In a meat grinder's gearbox this part turns a throated bronze wheel of 24 teeth, module 2.25, right hand, at 40 mm centres and 8:1. Measured along its axis from the wheel's centre line, positive toward the motor, the motor's 14 mm shaft reaches in to x = 29.5, with a 5 mm key standing 2 mm proud from 31.5 to 47.5. A lip seal for a 25 mm shaft sits from 38 to 45, and a 3202 bearing (bore 15 mm) from −25 to −40.9. The part is put in from the motor side through a 30 mm bore. It runs in oil at 1,400 rpm with 5.1 N m and 1,240 N of thrust. Production is 1,500 a year.

Eight to one on 24 teeth means three starts, with a lead of 22.1 mm. The thread is 28.2 mm across its tips, so it passes the 30 mm bore, and 30 mm long with bevelled ends.

Sliding on bronze under 1,240 N asks for a hard, smooth flank: 16MnCr5, case-hardened, its flanks lapped and polished.

The motor end is a 25 mm sleeve that is also the seal's running surface. Its 14.02 mm socket has a keyway that leaves 2.9 mm of wall at its corners. The key carries 5.1 N m / 7 mm = 730 N over 14 × 2 mm, or 26 MPa. A wider chamber behind the socket lets the broach run out and gives the shaft's end room.

At the other end an 18 mm neck forms the bearing's shoulder. The 15 mm journal stops 0.4 mm short of the bearing's outer face, so a washer on the M8 tapped end clamps the ring and not the shaft.

The model, in CadQuery:

```python
"""Worm."""

import cadquery as cq
from math import cos, pi, radians, sin, tan

MOTOR_SHAFT = 14
MODULE = 2.25
STARTS = 3
HELIX = 16.6
LEAD = STARTS * pi * MODULE / cos(radians(HELIX))
WORM_R, WORM_ROOT, WORM_L, GROOVE_W, GROOVE_ANGLE = 14.1, 9.1, 30, 1.6, 41.5
NECK_R, NECK_X, JOURNAL_R = 9, 25, 7.5
WORM_BEARING_W = 15.9
CLIP_X = -NECK_X - WORM_BEARING_W
JOURNAL_END = CLIP_X + 0.4
END_TAP = 19
TIGHT = 0.005
SLEEVE_R, SLEEVE_END, SLEEVE_FLOOR, CHIP_R, CHIP_W = 12.5, 48.5, 28, 9.6, 5.5
WORM_KEY, WORM_KEY_TO = 5.07, 9.3  # D10, to slide onto the motor's key


def polar(r, angle):
    return r * cos(radians(angle)), r * sin(radians(angle))


def turned(profile):
    """The solid of a closed profile of (radius, station), turned about X."""
    return cq.Workplane("XY").polyline([(x, r) for r, x in profile]).close().revolve(360, (0, 0), (1, 0))


def rod(profile):
    """The same, filled to its axis."""
    return turned([(0, profile[0][1]), *profile, (0, profile[-1][1])])


WORM_CHAMFER, WORM_SOCKET_R = 2.5, MOTOR_SHAFT / 2 + 0.01
WORM_JOURNAL = [(JOURNAL_R - 0.5, JOURNAL_END), (JOURNAL_R + TIGHT, JOURNAL_END + 0.5), (JOURNAL_R + TIGHT, -NECK_X), (NECK_R, -NECK_X)]
WORM_SLEEVE = [(SLEEVE_R, NECK_X), (SLEEVE_R, SLEEVE_END - 3), (SLEEVE_R - 1, SLEEVE_END)]
WORM_SOCKET = [(WORM_SOCKET_R + 0.6, SLEEVE_END), (WORM_SOCKET_R, SLEEVE_END - 0.6), (WORM_SOCKET_R, SLEEVE_FLOOR + CHIP_W)]


def spread(r):  # half the angle that a groove takes up at radius r
    return 180 * (GROOVE_W + 2 * (r - WORM_ROOT) * tan(radians(GROOVE_ANGLE / 2))) / LEAD


radii = [WORM_ROOT + (WORM_R - WORM_ROOT) * k / 6 for k in range(7)]
first = -90 - 180 * WORM_L / LEAD
section = cq.Workplane("YZ", origin=(-WORM_L / 2, 0, 0)).moveTo(*polar(WORM_ROOT, first - spread(WORM_ROOT)))
for k in range(STARTS):
    groove = first + 360 * k / STARTS
    following = groove + 360 / STARTS
    section = (
        section.threePointArc(polar(WORM_ROOT, groove), polar(WORM_ROOT, groove + spread(WORM_ROOT)))
        .spline([polar(r, groove + spread(r)) for r in radii[1:]], includeCurrent=True)
        .threePointArc(polar(WORM_R, groove + 180 / STARTS), polar(WORM_R, following - spread(WORM_R)))
        .spline([polar(r, following - spread(r)) for r in radii[-2::-1]], includeCurrent=True)
    )
worm = section.close().twistExtrude(WORM_L, 360 * WORM_L / LEAD)

for side in (-1, 1):
    end = side * WORM_L / 2
    worm = worm.cut(turned([(WORM_R - WORM_CHAMFER - 1, end + side), (WORM_R + 1, end + side), (WORM_R + 1, end - side * (WORM_CHAMFER + 1))]))

key = (
    cq.Workplane("YZ", origin=(SLEEVE_END, 0, 0))
    .rect(WORM_KEY_TO, WORM_KEY, centered=(False, True))  # DIN 6885
    .extrude(SLEEVE_FLOOR + CHIP_W - SLEEVE_END)
)
worm = (
    worm.union(rod([*WORM_JOURNAL, (NECK_R, NECK_X), *WORM_SLEEVE]))
    .cut(rod([(4, JOURNAL_END), (4, JOURNAL_END + END_TAP)]))  # M8
    .cut(rod([*WORM_SOCKET, (CHIP_R, SLEEVE_FLOOR + CHIP_W), (CHIP_R, SLEEVE_FLOOR)]))
    .cut(key)
)

result = worm
```
